Two of these carry the lid of a pool robot and stop it when it is open. Work from the hinge pin's axis; "ahead" is toward the lid's front.

- Pin: 3 mm stainless, 14 mm long, fixed in the lid's forked arm.
- Fork: 7.1 mm between its cheeks. From 20 mm ahead its roof lies 0.5 mm below the axis when shut.
- Fork's closed tail: its underside lies 8.5 mm below the axis when shut, and reaches from 7.8 to 11.8 mm behind it. It should meet a stop at 98° of opening.
- Shell floor: 17.3 mm below the axis, 2.5 mm thick, with 3.3 mm holes at 16 and 34 mm ahead. Screws come from below.

Someone may push the open lid's edge with 10 N, 270 mm from the pin. The pair shares that, so 1.35 N m each. Pool water, sun, 200,000 a year.

The stop sets the shape. Turned through 98°, the tail's underside becomes a steep line 9.5 to 10.1 mm ahead of the axis. The block's rear edge follows exactly that line, and runs on along it to the shell floor, 11 mm ahead, so the tail lands flat and not on a corner. With a lever of about 10 mm, 1.35 N m gives some 140 N there, which asks for glass-filled PBT.

The block is a plate 3.6 mm thick in the plane of the load. At the pin it widens to a knuckle 6.6 mm wide, with a quarter of a millimetre to each cheek and a 3.2 mm bore. Its top slopes down ahead of the pin and stays under the fork's roof.

Two 6.5 mm bosses take 2.9 mm thread-forming screws, 8.5 mm deep. They stand 18 mm apart, so the push pulls on the front one with about 1,350 / 18 = 75 N.

The injection mould parts in the plate, and one slide forms both screw holes.

The part in build123d (millimetres):

```python
"""Hinge block. The origin lies on the pin's axis, midway between the fork's cheeks; x points ahead, y up and z along the pin.

TRAY_Z and HINGE_Z are heights on the robot, HINGE_Y and BLOCK_SCREWS places along it; only their differences count here.
"""

import math
from build123d import *

FINE_DRAFT = math.tan(math.radians(0.6))  # of the knuckle, from its middle to each end
PILOT = 0.8  # of a thread-forming screw's diameter
SMALL = 2.9
PIN_D = 3
TRAY_Z = 180  # the shell's floor under the lid
HINGE_Y = -128
HINGE_Z = 197.3
LID_SWING = 98
KNUCKLE = 6.6
KNUCKLE_D = 6.8
ARM_WEB = 20
ARM_DEPTH = 8.5
BLOCK_SCREWS = (-112, -94)


def outline(corners, inset=0.0, z=0.0):
    """The anticlockwise polygon (x, y, corner radius), moved inward by inset, as a wire at height z."""
    points, runs = [Vector(c[0], c[1], z) for c in corners], []
    for k, corner in enumerate(corners):
        before, after = (points[k] - points[k - 1]).normalized(), (points[(k + 1) % len(points)] - points[k]).normalized()
        turn = math.atan2(before.cross(after).Z, before.dot(after))
        inward = Vector(0, 0, 1).cross(before + after).normalized()
        tip = points[k] + inward * (inset / math.cos(turn / 2))
        radius = max(corner[2] - inset * math.copysign(1, turn), 0.2) if len(corner) > 2 and corner[2] else 0
        reach = radius * math.tan(abs(turn) / 2)
        crown = tip + inward * math.copysign(radius * (1 / math.cos(turn / 2) - 1), turn)
        runs.append((tip - before * reach, crown, tip + after * reach, radius))
    edges = []
    for (start, crown, end, radius), following in zip(runs, runs[1:] + runs[:1]):
        if radius:
            edges.append(Edge.make_three_point_arc(start, crown, end))
        if (following[0] - end).length > 1e-4:
            edges.append(Edge.make_line(end, following[0]))
    return Wire(edges)


def prism(corners, z0, z1, inset=0.0):
    return Solid.extrude(Face(outline(corners, inset, z0)), (0, 0, z1 - z0))


def cone(at, z0, d0, z1, d1):
    plane = Plane((at[0], at[1], z0), x_dir=(1, 0, 0), z_dir=(0, 0, z1 - z0))
    return Solid.make_cylinder(d0 / 2, abs(z1 - z0), plane) if d0 == d1 else Solid.make_cone(d0 / 2, d1 / 2, abs(z1 - z0), plane)


def rod(at, d, z0, z1):
    return cone(at, z0, d, z1, d)


def boss(at, d, root, tip):
    """A round boss, or the pin that cores a hole: d at its tip, drafted toward its root."""
    return cone(at, root, d + 2 * FINE_DRAFT * abs(tip - root), tip, d)


def pilot(at, screw, mouth, floor):
    """The hole for a thread-forming screw, with its lead-in."""
    way, r = math.copysign(1, floor - mouth), PILOT * screw / 2
    points = [(0, mouth - way), (r + 0.4, mouth - way), (r + 0.4, mouth), (r, mouth + way * 0.6), (r - 0.009 * abs(floor - mouth), floor), (0, floor)]
    return Solid.revolve(Face(Wire.make_polygon([(x, 0, z) for x, z in points])), 360, Axis.Z).moved(Location((at[0], at[1], 0)))


foot, back, front = TRAY_Z - HINGE_Z, *(y - HINGE_Y for y in BLOCK_SCREWS)
swing = math.radians(LID_SWING)
stop = lambda height: ((ARM_DEPTH + height * math.cos(swing)) / math.sin(swing), height)  # where the arm's underside lies when the lid is open
with BuildPart() as bracket:
    add(prism([(-1, 0), (0, -3), stop(-6.5), stop(foot), (front + 2, foot), (front + 2, foot + 10), (ARM_WEB - 1, -1.2), (0.5, 3)], -1.8, 1.8))
    add([boss((0, 0), KNUCKLE_D - 0.1, 0, way * KNUCKLE / 2) for way in (1, -1)])
    add([rod((y, 0), 6.5, foot, foot + 9.8).moved(Rot(-90, 0, 0)) for y in (back, front)])
    add([pilot((y, 0), SMALL, foot, foot + 8.5).moved(Rot(-90, 0, 0)) for y in (back, front)], mode=Mode.SUBTRACT)
    add(rod((0, 0), PIN_D + 0.2, -KNUCKLE, KNUCKLE), mode=Mode.SUBTRACT)

result = bracket.part
```
